In a mains voltage stabilizer, the relay board sits above the toroidal transformer. This part carries it. Datum: the toroid's axis on the base's inner face; x across, y to the front, heights from the base.

- Toroid: 155 mm across, 87 high; its bolt ends at 99 and must touch nothing.
- Base: 4.5 mm holes at (±76, ±56), screws from below.
- Board: 156 x 110, about 0.3 kg, M3 holes at x 0 and ±72, y ±48. Underside at 115; live solder points hang 2 lower.
- A breaker post is screwed on from above with one M4 at (0, 64), height 106. It pulls or pushes with up to 16 N along y.
- Ties for rising wires: eight at y 75, x -63 to 63; six at y -75, x -42 to 35; others along both sides at x ±72; the display's cable at (77, 14), on top of the deck.
- Air enters from both sides at heights 17 to 85, and rises.
- Room: 176 wide, 78 to front and rear.
- 10,000 a year.

The bridge has to span a 155 mm toroid in a 176 mm space without blocking its air. I stamp it in one piece from 1 mm galvanised sheet; the quantity pays for the tool.

The deck's top is at 106, where the breaker post needs it. That leaves 7 mm from the board's solder points down to the earthed deck, and the bolt ends below a 124 x 82 window that also lets warm air up.

Each side is cut away to two posts 18 wide, with an opening 94 x 92 for the incoming air. The posts stand edge-on to the 16 N from the breaker post, their stiff direction. Beads stiffen them the other way, and stiffen the deck between the board's screws.

The feet turn inward, since only 4 mm is left outside. At the corners they still pass the toroid by about 7 mm.

Front and rear lips, 140 and 98 wide, have slots at 7 mm pitch, so each rising wire finds a bar to be tied to. Lanced loops hold the side wires. M4 threads are drawn collars, which save loose nuts.

The part in CadQuery (millimetres):

```python
"""Board bridge."""

import math

import cadquery as cq

SHEET_T = 1
FLANGE_HOLE = 8  # from the outside of the fold
FLANGE_R = 2
COLLAR_H = 1.1  # drawn and tapped collars
STANDOFF_D = 4.2
TIE_L, TIE_W, TIE_H = 16, 4, 2.5
TIE_SLOT, TIE_SLOT_PITCH = (6, 3), 7
BRIDGE_W, BRIDGE_L, BRIDGE_H = 168, 130, 106
BRIDGE_POST, BRIDGE_APRON, BRIDGE_FOOT, BRIDGE_WINDOW, BRIDGE_WINDOW_R = 18, 14, 14, (124, 82), 5
BEAD_W, BEAD_H, POST_BEAD_L, DECK_BEAD_L = 3, 1.5, 82, 52  # stiffening beads of the bridge
BRIDGE_POST_YS = [side * (BRIDGE_L - BRIDGE_POST) / 2 for side in (-1, 1)]
BRIDGE_FEET = [(side * (BRIDGE_W / 2 - FLANGE_HOLE), y) for y in BRIDGE_POST_YS for side in (-1, 1)]
TIE_POINTS = [(x, y) for x in (-72, 72) for y in (-34, 34)]  # under the deck, for mains wires
DISPLAY_TIE = (77, 14)  # on top of it
LIPS = {-1: 98, 1: 140}  # widths of the rear and the front lip, to which the rising wires are tied
LIP_Y, LIP_H, LIP_SLOT_DROP = 72, 13, 7
LIP_SLOT_XS = {end: [(k + 0.5) * TIE_SLOT_PITCH - width / 2 for k in range(width // TIE_SLOT_PITCH)] for end, width in LIPS.items()}
MAIN_HOLES = [(x, y) for y in (-48, 48) for x in (-72, 0, 72)]
DECK_BEADS = [(x / 2, y) for x, y in MAIN_HOLES if x]
STAY_SCREW = (0, LIP_Y - FLANGE_HOLE)  # on the bridge's deck
SIDES = (-1, 1)


def facing(at, way):
    """A place whose z axis points along way."""
    return cq.Plane(at, (1, 0, 0), way)


def fold(corner, out, up, height, length, t):
    """A square fold and its flange, about the middle of the outside corner; the inside radius is t."""
    outer = 2 * t
    s = math.sqrt(0.5)
    return (
        cq.Workplane(cq.Plane(corner, out, cq.Vector(out).cross(cq.Vector(up))))
        .workplane(offset=-length / 2)
        .moveTo(-outer, 0)
        .threePointArc((-outer * (1 - s), outer * (1 - s)), (0, outer))
        .lineTo(0, height)
        .lineTo(-t, height)
        .lineTo(-t, outer)
        .threePointArc((-outer + t * s, outer - t * s), (-outer, t))
        .close()
        .extrude(length)
    )


def flange(corner, out, up, height, length, t):
    """A folded flange whose free corners are rounded."""
    return (
        fold(corner, out, up, height, length, t)
        .faces(cq.selectors.DirectionMinMaxSelector(cq.Vector(up)))
        .edges(cq.selectors.ParallelDirSelector(cq.Vector(out)))
        .fillet(FLANGE_R)
    )


def tap_collars(body, places, d):
    """Drawn, tapped collars; each place lies on the screw's side of the sheet and points through it."""
    for place in places:
        collar = cq.Workplane(place).circle((d + SHEET_T) / 2).extrude(SHEET_T + COLLAR_H)
        bore = cq.Workplane(place).circle(d / 2).extrude(SHEET_T + COLLAR_H)
        body = body.union(collar).cut(bore)
    return body


def beads(body, places, length):
    """Stiffening beads with round ends; each place lies on the hollow side and points through the sheet."""
    for place in places:
        bead = cq.Workplane(place).slot2D(length + 2 * BEAD_H, BEAD_W + 2 * BEAD_H).extrude(BEAD_H, taper=45)
        body = body.union(bead.translate(place.zDir * SHEET_T)).cut(bead)
    return body


def tie_loops(body, planes):
    """Lanced loops for cable ties; each plane lies on the hollow side, with x along the loop and z through the sheet."""
    for plane in planes:
        arch = (
            cq.Workplane(cq.Plane(plane.origin, plane.xDir, plane.yDir * -1))
            .workplane(offset=-TIE_W / 2)
            .polyline([(-TIE_L / 2, 0), (TIE_L / 2, 0), (TIE_L / 2 - TIE_H, TIE_H), (TIE_H - TIE_L / 2, TIE_H)])
            .close()
            .extrude(TIE_W)
        )
        body = body.union(arch.translate(plane.zDir * SHEET_T)).cut(arch)
    return body


t = SHEET_T
deck = cq.Workplane("XY", origin=(0, 0, BRIDGE_H - t))
bridge = deck.rect(BRIDGE_W - 4 * t, BRIDGE_L).extrude(t)
for end, width in LIPS.items():
    bridge = bridge.union(
        cq.Workplane("XY", origin=(0, end * (LIP_Y / 2 - t), BRIDGE_H - t)).rect(width, LIP_Y - 2 * t).extrude(t)
    )
bridge = (
    bridge.edges("|Z")
    .filter(lambda e: abs(e.Center().y) < LIP_Y - 3 * t and abs(e.Center().x) < BRIDGE_W / 2 - 3 * t)
    .fillet(FLANGE_R)
)
bridge = bridge.cut(deck.rect(*BRIDGE_WINDOW).extrude(t).edges("|Z").fillet(BRIDGE_WINDOW_R))
bridge = bridge.cut(deck.pushPoints(MAIN_HOLES).circle(STANDOFF_D / 2).extrude(t))

for end, width in LIPS.items():
    bridge = bridge.union(flange((0, end * LIP_Y, BRIDGE_H), (0, end, 0), (0, 0, -1), LIP_H, width, t))
    bridge = bridge.cut(
        cq.Workplane("XZ", origin=(0, end * LIP_Y, BRIDGE_H - LIP_SLOT_DROP))
        .workplane(offset=-t)
        .pushPoints([(x, 0) for x in LIP_SLOT_XS[end]])
        .slot2D(*TIE_SLOT, 90)
        .extrude(2 * t)
    )

for side in SIDES:
    x = side * BRIDGE_W / 2
    bridge = bridge.union(fold((x, 0, BRIDGE_H), (side, 0, 0), (0, 0, -1), BRIDGE_H - 2 * t, BRIDGE_L, t))
    for y in BRIDGE_POST_YS:
        bridge = bridge.union(flange((x, y, 0), (0, 0, -1), (-side, 0, 0), BRIDGE_FOOT, BRIDGE_POST, t))
    bridge = beads(bridge, [cq.Plane((x, y, BRIDGE_H / 2), (0, 0, 1), (-side, 0, 0)) for y in BRIDGE_POST_YS], POST_BEAD_L)
bridge = beads(bridge, [facing((x, y, BRIDGE_H), (0, 0, -1)) for x, y in DECK_BEADS], DECK_BEAD_L)

# the air passes between the posts
bridge = bridge.cut(
    cq.Workplane("YZ", origin=(-BRIDGE_W, 0, 0))
    .rect(BRIDGE_L - 2 * BRIDGE_POST, 2 * (BRIDGE_H - BRIDGE_APRON))
    .extrude(2 * BRIDGE_W)
    .edges("|X")
    .fillet(BRIDGE_WINDOW_R)
)

bridge = tap_collars(
    bridge,
    [facing((x, y, 0), (0, 0, 1)) for x, y in BRIDGE_FEET] + [facing((*STAY_SCREW, BRIDGE_H), (0, 0, -1))],
    4,
)
bridge = tie_loops(
    bridge,
    [cq.Plane((x, y, BRIDGE_H), (0, 1, 0), (0, 0, -1)) for x, y in TIE_POINTS]
    + [cq.Plane((*DISPLAY_TIE, BRIDGE_H - t), (0, 1, 0), (0, 0, 1))],
)

result = bridge
```
